This upright wall carries the horizontal axis of a bench lead trimmer and lets its feeder through. Measure x from the machine's middle, z from the bench, in mm. It stands on a base at z 33, between guard posts 300 apart.

In front go two 12 wide guide rails, centred at z 180 and 238, from x -145.5 to 89.5, with M3 holes every 25, the first 12.5 from the right end. A motor 42.3 square, about x 121, fills z 154 to 194 and reaches 10 behind the front face. The belt idler has M3 screws at x -131.5, z 201.5 and 219.5, and a 14 square tongue passing back at x -114, z 210.5; it adjusts 2 each way along x. The feeder's nose, 25 wide about x -86, fills z 88 to 154 and shakes. A cable-chain shelf bolts behind with M4 at x -105, 40 and 112, z 260.

Corner brackets hold the wall with M4 bolts: to the base at z 43, x ±131 in front and ±106 behind, and to the side boards behind it at x ±130, z 262. In front, a ledge has M3 screws at x 42 and 62, z 146, and the axis's home switch has M2 screws at x 85, z 156.25 and 165.75. Wires pass at x 117, z 57, at x -20, z 126.5, and at x -132, z 150.

A stalled lift pushes up with 120 N, 53 ahead. Dry room; two a year.

The stalled lift makes 120 x 0.053 = 6.4 Nm, which the rails, 58 mm apart, turn into about 110 N of push and pull. A 10 mm MDF board with through bolts takes that, and routing cuts the outline, windows and holes from one sheet without tooling.

The board is 299 mm wide, 0.5 clear of each post, and 250 high, so its top at z 283 leaves material above the shelf bolts. Each rail gets five 3.4 mm holes, on its own hole pitch.

The motor has a window from x 96 to 145, joined to a long one behind the belt. The idler's screws run in slots 7 mm long, and its tongue in a window 24 x 14.6, so it can move to tension the belt. The feeder's window leaves 1.5 mm at each side of the nose, which therefore never touches while shaking. Three 8 mm ports pass wires.

The model, in CadQuery:

```python
"""Wall."""

import math
import cadquery as cq

SIDES = (-1, 1)
M2_CLEAR = 2.4
M3_CLEAR = 3.4
M4_CLEAR = 4.5
PROFILE = 20
WIDTH = 340
INNER_X = WIDTH / 2 - PROFILE
ANGLE_HOLE = 10
MDF = 10
BASE_TOP = 33
BASE_HALF = 149.5
WALL_FRONT, WALL_TOP = 278, 283
WALL_REAR = WALL_FRONT + MDF
BAY_X = INNER_X - MDF
FRONT_ANGLE_X = 131
REAR_ANGLE_X = 106
TOP_ANGLE_Z = 262
BELT_WINDOW, MOTOR_WINDOW = ((-94, 134), (194, 229)), ((96, 145), (150, 206))
WALL_PORTS = [(117, 57), (-20, 126.5), (-132, 150)]
LEDGE_AT = (52, 146)
LEDGE_PITCH = 20
GUIDE_PITCH = 25
BLOCK_TOP = 13
X_RAIL_END = 89.5
X_RAIL_GAP = 58
X_RAIL_HOLES = [12.5 + GUIDE_PITCH * k for k in range(9)]
X_RAIL_SCREWS = [X_RAIL_HOLES[k] for k in (0, 2, 4, 7, 8)]
CARRIAGE = cq.Vector(-69, WALL_FRONT - BLOCK_TOP, 209)
X_RAIL_Z = [CARRIAGE.z + s * X_RAIL_GAP / 2 for s in SIDES]
X_MOTOR = cq.Vector(121, 266.5, 194)
BELT_Z = 210.5
IDLER = cq.Vector(-138, X_MOTOR.y, BELT_Z)
FORK_SCREW = (6.5, 9)
TONGUE_X = 24
TONGUE_HALF = 7
FORK_TRAVEL = 2
X_SWITCH = cq.Vector(85, WALL_FRONT, 161)  # midway between the home switch's two screws
PLATE = 15
SLIDE = cq.Vector(-86, CARRIAGE.y - PLATE - BLOCK_TOP, 230)
SWITCH_PITCH = 9.5
NOZZLE_Y = 225
SHELF_BOLT_X = (-105, 40, 112)
SHELF_BOLT_Z = 260
NEST = cq.Vector(SLIDE.x, NOZZLE_Y, 133)
FEED_SLOPE = 10
FEED_LEVEL = 6
FEED_END = WALL_REAR + 4
FEED_FOOT = -45
TRACK_HALF = 12.5
TRACK_DEPTH = 10.4


def about(half, middle=0):
    return middle - half, middle + half


def rounded(x, y, radius):
    """A block of the wall's thickness between two x and two y, its upright edges rounded."""
    return (
        cq.Workplane("XY")
        .moveTo((x[0] + x[1]) / 2, (y[0] + y[1]) / 2)
        .rect(x[1] - x[0], y[1] - y[0])
        .extrude(MDF)
        .edges("|Z")
        .fillet(radius)
    )


def feed_rise(y):
    """Rise of the feeder's sloping track, y behind the place where a part stops."""
    return (y - FEED_LEVEL) * math.tan(math.radians(FEED_SLOPE))


SOCKET_AT = cq.Vector(NEST.x, FEED_END, NEST.z + feed_rise(FEED_END - NEST.y))


def belt_window():
    """The belt's and the motor's windows in one, each corner with its own radius."""
    ((left, right), (low, high)), ((start, end), (floor, roof)) = BELT_WINDOW, MOTOR_WINDOW
    corners = [
        (left, low, 5), (start, low, 2), (start, floor, 4), (end, floor, 4),
        (end, roof, 4), (right, roof, 2), (right, high, 5), (left, high, 5),
    ]
    window = cq.Workplane("XY").polyline([(x, y) for x, y, _ in corners]).close().extrude(MDF)
    for x, y, radius in corners:
        window = window.edges(cq.selectors.NearestToPointSelector((x, y, MDF / 2))).fillet(radius)
    return window


def make_wall():
    """As seen from the front, y up from the bench."""
    wall = rounded(about(BASE_HALF), (BASE_TOP, WALL_TOP), 1).cut(belt_window())

    track_z = (NEST.z + FEED_FOOT - 1.5, round(SOCKET_AT.z + TRACK_DEPTH + 1.5))
    wall = wall.cut(rounded(about(TRACK_HALF + 1.5, NEST.x), track_z, 3))

    for s in SIDES:
        wall = wall.cut(
            rounded(about(1.5 + FORK_TRAVEL, IDLER.x + FORK_SCREW[0]), about(1.75, IDLER.z + s * FORK_SCREW[1]), 1.7)
        )
    wall = wall.cut(
        rounded(about(TONGUE_HALF + FORK_TRAVEL + 3, IDLER.x + TONGUE_X), about(TONGUE_HALF + 0.3, IDLER.z), 3)
    )

    angles = [
        (FRONT_ANGLE_X, BASE_TOP + ANGLE_HOLE),
        (REAR_ANGLE_X, BASE_TOP + ANGLE_HOLE),
        (BAY_X - ANGLE_HOLE, TOP_ANGLE_Z),
    ]
    large = [(s * x, z) for x, z in angles for s in SIDES] + [(x, SHELF_BOLT_Z) for x in SHELF_BOLT_X]
    small = [(X_RAIL_END - x, z) for x in X_RAIL_SCREWS for z in X_RAIL_Z]
    small += [(LEDGE_AT[0] + s * LEDGE_PITCH / 2, LEDGE_AT[1]) for s in SIDES]
    switch = [(X_SWITCH.x, X_SWITCH.z + s * SWITCH_PITCH / 2) for s in SIDES]

    holes = cq.Workplane("XY")
    for points, d in ((large, M4_CLEAR), (small, M3_CLEAR), (switch, M2_CLEAR), (WALL_PORTS, 8)):
        holes = cq.Workplane("XY").pushPoints(points).circle(d / 2).extrude(MDF)
        wall = wall.cut(holes)
    return wall


result = make_wall()
```
